A paralysed wearer's right foot rests on this layer inside a shoe, above a rigid sole plate 261 mm long and about 93 mm wide, whose heel end lies 66 mm behind the ankle axis. It must house three force sensors, each a 12 mm puck and an 18.3 mm film on a 24 mm round carrier, 3.5 mm thick in all with a 10 mm wide tail that reaches 42 mm from the carrier's centre: one 30 mm behind the ankle axis on the centre line, one 110 mm ahead and 21 mm to the inner side, one 100 mm ahead and 26 mm to the outer side; their thin leads leave together at the inner edge, 30 mm ahead of the axis. Up to 1,080 N presses on it, the skin above has no feeling and must not meet an edge, sweat is wiped off after each session, and ten are needed a year.

Skin without feeling decides the layout: everything is let in from below, and the top stays smooth. The sole plate closes the pockets once the insole is taped down. The foot overhangs the rim by about 10 mm on the outer side of the heel, where a square top edge would press into the skin. The top edge is therefore rounded to a radius of 2 mm all round, which still ends 0.5 mm above the lead grooves at the inner edge.

TPU is soft enough underfoot and wipes clean. At ten a year I rout it from 5 mm sheet, taped to the table with its underside up, so pockets, grooves and outline come from one set-up and no mould is needed. The top edge is rounded in a second pass, with the insole turned over.

The outline follows the plate. The sensor pockets are 3.5 mm deep, which puts each puck level with the underside, where it bears on the plate, and leaves 1.5 mm of TPU over the carrier. They are 0.3 mm larger than the carriers all round. All three tails point toward the middle of the foot, so the leads stay short. These run in grooves 4.4 mm wide and 2.5 mm deep, which meet on the way to the inner edge.

The model, in FreeCAD:

```python
"""Right insole."""

import math

import FreeCAD as App
import Part
from FreeCAD import Vector

INSOLE_T = 5
RIM_R = 2  # the foot overhangs the rim, so its top edge is rounded
SENSOR_SPOTS = [(0, 30, 180), (-21, -110, -14), (26, -100, 24)]  # heel, first and fifth metatarsal: x, y, turn
SENSOR_TAIL, PUCK_H, FILM_T, CARRIER_T = 42, 1, 0.5, 2
LEAD_EXIT_Y, LEAD_GROOVE = -30, (4.4, 2.5)  # width and depth of the grooves under the insole
LEAD_WAYS = [[*way, (-45, LEAD_EXIT_Y)] for way in ([(0, -8), (0, LEAD_EXIT_Y)], [(-12, -74), (-1, LEAD_EXIT_Y)], [(11, -66), (-5, LEAD_EXIT_Y)])]


def shape(points, radii):
    """Face with straight sides between these points, each corner rounded to its own radius (0 keeps it sharp)."""
    points = [Vector(*p) for p in points]
    corners = []
    for i, (p, radius) in enumerate(zip(points, radii)):
        if not radius:
            corners.append((p, p, p))
            continue
        back = (points[i - 1] - p).normalize()
        ahead = (points[(i + 1) % len(points)] - p).normalize()
        half = back.getAngle(ahead) / 2
        reach = radius / math.tan(half)
        inward = (back + ahead).normalize()
        corners.append((p + back * reach, p + inward * (radius / math.sin(half) - radius), p + ahead * reach))
    edges = []
    for i, (start, middle, end) in enumerate(corners):
        if radii[i]:
            edges.append(Part.Arc(start, middle, end).toShape())
        edges.append(Part.LineSegment(end, corners[(i + 1) % len(corners)][0]).toShape())
    return Part.Face(Part.Wire(edges))


def block(x0, x1, y0, y1, radius):
    return shape([(x0, y0), (x1, y0), (x1, y1), (x0, y1)], [radius] * 4)


def strip(points, thickness, radius):
    """Edge view of a strip bent once along the middle line through these three points, with this inner radius."""
    a, b, c = [Vector(*p) for p in points]
    u, v = (b - a).normalize(), (c - b).normalize()
    across_u = Vector(-u.y, u.x, 0) * (thickness / 2)
    across_v = Vector(-v.y, v.x, 0) * (thickness / 2)
    mitre = (across_u + across_v) * (1 / (1 + u.dot(v)))
    left, right = radius, radius + thickness
    if u.cross(v).z < 0:
        left, right = right, left
    return shape(
        [a + across_u, b + mitre, c + across_v, c - across_v, b - mitre, a - across_u],
        [0, left, 0, 0, right, 0],
    )


def sole_outline(side):
    """Outline shared with the sole plate, in straight lines and arcs; side is 1 for a left foot and -1 for a right one."""
    corners = [(25, 66), (25, -40), (41, -60), (47, -110), (27, -195), (-34, -195), (-47, -110), (-34, -24), (-32, 66)]
    return shape([(side * x, y) for x, y in corners], [28] * len(corners))


def sensor_places(side):
    return [App.Placement(Vector(side * x, y, 0), App.Rotation(Vector(0, 0, 1), side * turn)) for x, y, turn in SENSOR_SPOTS]


def key(height, more=0):
    puck = Part.makeCylinder(12 + more, height)
    tail = block(-5 - more, 5 + more, 0, SENSOR_TAIL + more, 2 + more).extrude(Vector(0, 0, height))
    return puck.fuse(tail).removeSplitter()


side = -1

width, depth = LEAD_GROOVE
ways = [[(side * x, y) for x, y in way] for way in LEAD_WAYS]

sole = sole_outline(side).extrude(Vector(0, 0, INSOLE_T))
sole = sole.makeFillet(RIM_R, [e for e in sole.Edges if e.CenterOfMass.z > INSOLE_T - 0.01])
for place in sensor_places(side):
    sole = sole.cut(key(PUCK_H + FILM_T + CARRIER_T, 0.3).transformed(place.toMatrix()))
for way in ways:
    sole = sole.cut(strip(way, width, 6).extrude(Vector(0, 0, depth))).removeSplitter()

result = sole
Part.show(result)
```
